To secure a pipette's set volume, a lever closes this part on the setting screw. It must then hold 0.3 N m at any of 50 positions a turn, and let the screw run free when open.

Heights count from the frame's floor on which it stands.
- **Frame:** a 14.6 mm bore, with two flats 12.2 mm apart up to 1.4 mm.
- **Screw:** 8.4 mm across, with 25 teeth of module 0.3 and 25°. It passes through and also moves 15 mm along its axis.
- **Lever:** a tubular stem ends at 8.5 mm. Its bore is 12 mm, with two flats 10.7 mm apart. Over a 50° swing these come round to squeeze at right angles to the frame's flats, and stop 10° past centre.

Nothing else holds the part down. It gets steam at 121 °C, always unlocked. Plan for 5,000 a year.

Two toothed jaws on spring fingers do this in one piece, with no return springs. PEEK suits it, as it stays springy after steam and is strong enough for fine teeth. 0.3 N m puts 300 / (2 × 4.05) = 37 N on each jaw.

The jaws' grooves have half the pitch of the screw's teeth, which gives 50 positions from 25 teeth. They bite 0.26 mm. They are moulded with a tilt of 6.3°, so that they stand square when the fingers have bent.

Free, the jaws' backs are 12.2 mm apart, so they press lightly on the open bore and don't rattle. They seat after bending in 0.55 mm each. The lever's flats would take them 0.2 mm further, which keeps them pressed home.

The fingers are 0.8 mm thick and 7 mm long. Even on a rigid base the strain is 1.5 × 0.8 × 0.55 / 7² = 1.3%, well within PEEK's reach. Their tops end 0.1 mm under the stem, which holds the part down. The base's 12 mm flats take the twist.

The part in FreeCAD (millimetres):

```python
"""Collet. Two flat fingers with toothed jaws, drawn free."""

from math import acos, cos, pi, radians, sin, tan
import FreeCAD as App
import Part
from FreeCAD import Vector

DRAFT = 0.6
PLAY = 0.1
LEAN = tan(radians(DRAFT))
STEM_SEAT = (7.3, 7.6)
TICKS, SPLINE_TEETH, SPLINE_MODULE, SPLINE_ANGLE, SPLINE_SHIFT = 50, 25, 0.3, 25, 0.5  # the jaws' grooves are spaced for 50 positions a turn
SHANK_D = SPLINE_MODULE * (SPLINE_TEETH + 2 + 2 * SPLINE_SHIFT)
CAM_R = 6
COLLET_T, COLLET_H, COLLET_AF, FINGER_Y, FINGER_T, FINGER_W, FINGER_H = 1.4, 9.9, 12, 5.4, 0.8, 6.4, 8.4
JAW_H, JAW_W, JAW_BACK_R, JAW_BITE = 7.6, 3.6, 2.5, 0.26
JAW_PRELOAD = 0.1  # the open jaws press on the stem's bore
JAW_TILT, JAW_PIVOT_H = 6.3, 3.5  # as its finger bends, a jaw swings about this height into the shank's teeth


def spline_section(count):
    """The teeth of the volume screw's shank, so many times round."""
    backlash = -4 * SPLINE_SHIFT * SPLINE_MODULE * tan(radians(SPLINE_ANGLE))
    return teeth(SPLINE_TEETH, SHANK_D / 2 - 2.25 * SPLINE_MODULE, SHANK_D / 2, [k * 360 / count for k in range(count)], SPLINE_MODULE, SPLINE_ANGLE, backlash)


def teeth(count, root, tip, angles, module, pressure, backlash):
    """Involute teeth at the given angles."""
    pitch = module * count / 2
    base = pitch * cos(radians(pressure))
    foot = min(root, base) - 0.1

    def flank(r, side):
        involute = lambda at: tan(acos(min(base / at, 1))) - acos(min(base / at, 1))
        angle = (pi * module - backlash) / 4 / pitch + involute(pitch) - involute(r)
        return Vector(r * cos(angle), side * r * sin(angle), 0)

    right, left = (Part.Arc(*(flank(r, side) for r in (base, (base + tip) / 2, tip))).toShape() for side in (-1, 1))
    top = Part.LineSegment(flank(tip, -1), flank(tip, 1)).toShape()
    bottom = Part.makePolygon([flank(base, -1), flank(foot, -1), flank(foot, 1), flank(base, 1)])
    tooth = Part.Face(Part.Wire([right, top, left] + bottom.Edges))
    return [tooth.rotated(Vector(0, 0, 0), Vector(0, 0, 1), angle) for angle in angles]


def rectangle(width, depth, y, z):
    """A level rectangle, centred on x = 0 and the given y."""
    x0, x1, y0, y1 = -width / 2, width / 2, y - depth / 2, y + depth / 2
    return Part.makePolygon([Vector(x0, y0, z), Vector(x1, y0, z), Vector(x1, y1, z), Vector(x0, y1, z), Vector(x0, y0, z)])


bite = [Part.makeCylinder(SHANK_D / 2 - JAW_BITE, 2 * COLLET_H)]
bite += [tooth.extrude(Vector(0, 0, 2 * COLLET_H)) for tooth in spline_section(TICKS)]

jaw_y = CAM_R + JAW_PRELOAD - JAW_BACK_R
jaw = Part.makeCylinder(JAW_BACK_R, COLLET_H - JAW_H, Vector(0, jaw_y, JAW_H))
jaw = jaw.common(Part.makeBox(JAW_W, 2 * CAM_R, COLLET_H - JAW_H, Vector(-JAW_W / 2, jaw_y - CAM_R, JAW_H)))
top_edges = [e for e in jaw.Edges if e.BoundBox.ZMin > COLLET_H - 0.01]
jaw = jaw.makeChamfer(0.3, [max(top_edges, key=lambda e: e.CenterOfMass.y)])
for tool in bite:
    jaw = jaw.cut(tool.rotated(Vector(0, CAM_R, JAW_PIVOT_H), Vector(1, 0, 0), -JAW_TILT))

sections = []
for h, lean in ((COLLET_T, 0), (FINGER_H, (FINGER_H - COLLET_T) * LEAN)):
    sections.append(rectangle(FINGER_W - 2 * lean, FINGER_T, FINGER_Y + FINGER_T / 2 - lean, h))
finger = Part.makeLoft(sections, True).fuse(jaw).removeSplitter()

plate = Part.makeCylinder(STEM_SEAT[0] - PLAY, COLLET_T)
plate = plate.common(Part.makeBox(COLLET_AF, 20, COLLET_T, Vector(-COLLET_AF / 2, -10, 0)))
# the bore's seam falls within the slot
plate = plate.cut(Part.makeCylinder(SHANK_D / 2 + PLAY, COLLET_T).rotated(Vector(0, 0, 0), Vector(0, 0, 1), 90))
plate = plate.cut(Part.makeBox(FINGER_W, 2 * FINGER_Y, COLLET_T, Vector(-FINGER_W / 2, -FINGER_Y, 0)))

result = plate.fuse([finger, finger.mirror(Vector(0, 0, 0), Vector(0, 1, 0))]).removeSplitter()
Part.show(result)
```
